- Two of these in a row carry the drive from a main gear to a sweeping brush in a household robot.
- Each meshes on both sides with 30-tooth gears of module 1 and 20° pressure angle, 30 mm from its own axis.
- Heights from the underside of this gear's hub: neighbouring teeth from 0.3 to 3.8 mm, fixed seats at -0.1 and 4.7 mm.
- Runs on a fixed steel pin, 2 mm across.
- 150 rpm with 8 mN m. If a cord jams the brush, 120 mN m for up to two seconds.
- Lightly greased, indoors.
- 400,000 a year.

With a centre distance of 30 mm and 30-tooth neighbours, this gear also has 30 teeth of module 1. The jammed brush is the load that counts: 120 mN m / 15 mm = 8 N on a tooth. Over a 3.5 mm face that gives 8 / (3.5 x 1 x 0.36) = 6 MPa at the root, low for acetal.

Acetal also slides well on the steel pin, so the gear needs no bush. The bore is 2.2 mm. The hub is 4.5 mm long, which leaves 0.3 mm of end play and keeps the teeth off the housing.

Both faces are recessed by 1 mm to a central web of 1.5 mm, and the rim is 1.8 mm thick under the teeth. Even sections shrink evenly, which keeps the gear round. Three pin gates on the web, evenly spaced round the hub, fill the teeth evenly. Their stubs lie in the recess, clear of the hub's ends, which run against the seats.

CAD program (CadQuery, mm):

```python
"""Large idler gear."""

from math import acos, cos, degrees, pi, radians, sin, tan
import cadquery as cq

THIN = 1.5  # web
PLAY = 0.2  # between mouldings, and in running fits on the diameter
LEAD_IN = 0.3
MODULE = 1
PRESSURE_ANGLE = 20
BACKLASH = 0.2
MAIN_TEETH = 30
HUB_L = 4.5
HUB_D = 5.6
GEAR_LIFT = 0.3
GEAR_W = 3.5
PIN_D = 2


def polar(r, angle):
    return r * cos(radians(angle)), r * sin(radians(angle))


def lean(height, draft):
    return height * tan(radians(draft))


def bore(d, z0, z1, lead_in=LEAD_IN):
    """A pin hole from z0 up to z1, chamfered at z0."""
    return turned((0, z0), (d / 2 + lead_in, z0), (d / 2, z0 + lead_in), (d / 2, z1), (0, z1))


def turned(*points):
    """Revolves a section of (radius, height) points about z."""
    return cq.Workplane("XZ").polyline(points).close().revolve(360, (0, 0, 0), (0, 1, 0))


def gear_outline(module, teeth, z):
    """Involute spur teeth, drawn at height z; the first lies on +x."""
    pitch = module * teeth / 2
    base, tip, root = pitch * cos(radians(PRESSURE_ANGLE)), pitch + module, pitch - 1.25 * module
    step = 360 / teeth

    def flank(r, side, k):
        turn = lambda a: tan(a) - a
        half = module * (pi - BACKLASH) / 4 / pitch + turn(radians(PRESSURE_ANGLE)) - turn(acos(min(base / r, 1)))
        return polar(r, k * step + side * degrees(half))

    outline = cq.Workplane("XY", origin=(0, 0, z)).moveTo(*flank(root, -1, 0))
    for k in range(teeth):
        outline = (
            outline.lineTo(*flank(base, -1, k))
            .threePointArc(flank(pitch, -1, k), flank(tip, -1, k))
            .lineTo(*flank(tip, 1, k))
            .threePointArc(flank(pitch, 1, k), flank(base, 1, k))
            .lineTo(*flank(root, 1, k))
            .threePointArc(polar(root, (k + 0.5) * step), flank(root, -1, k + 1))
        )
    return outline.close()


def dished(inner, outer, z0, z1):
    """The ring cored out of a wheel's face, from z0 to z1."""
    slope = lean(abs(z1 - z0), 3)
    return turned((inner, z0), (outer, z0), (outer - slope, z1), (inner + slope, z1))


def flat_gear(teeth, z, hub_d):
    """A toothed rim on a central web, its underside at z."""
    rim, deep = MODULE * (teeth / 2 - 1.25) - 1.8, (GEAR_W - THIN) / 2
    return (
        gear_outline(MODULE, teeth, z)
        .extrude(GEAR_W)
        .cut(dished(hub_d / 2, rim, z, z + deep))
        .cut(dished(hub_d / 2, rim, z + GEAR_W, z + GEAR_W - deep))
    )


teeth = MAIN_TEETH
hole = PIN_D + PLAY

gear = (
    flat_gear(teeth, GEAR_LIFT, HUB_D + 0.8)
    .union(cq.Workplane("XY").circle(HUB_D / 2).extrude(HUB_L))
    .cut(bore(hole, 0, HUB_L))
)

result = gear
```
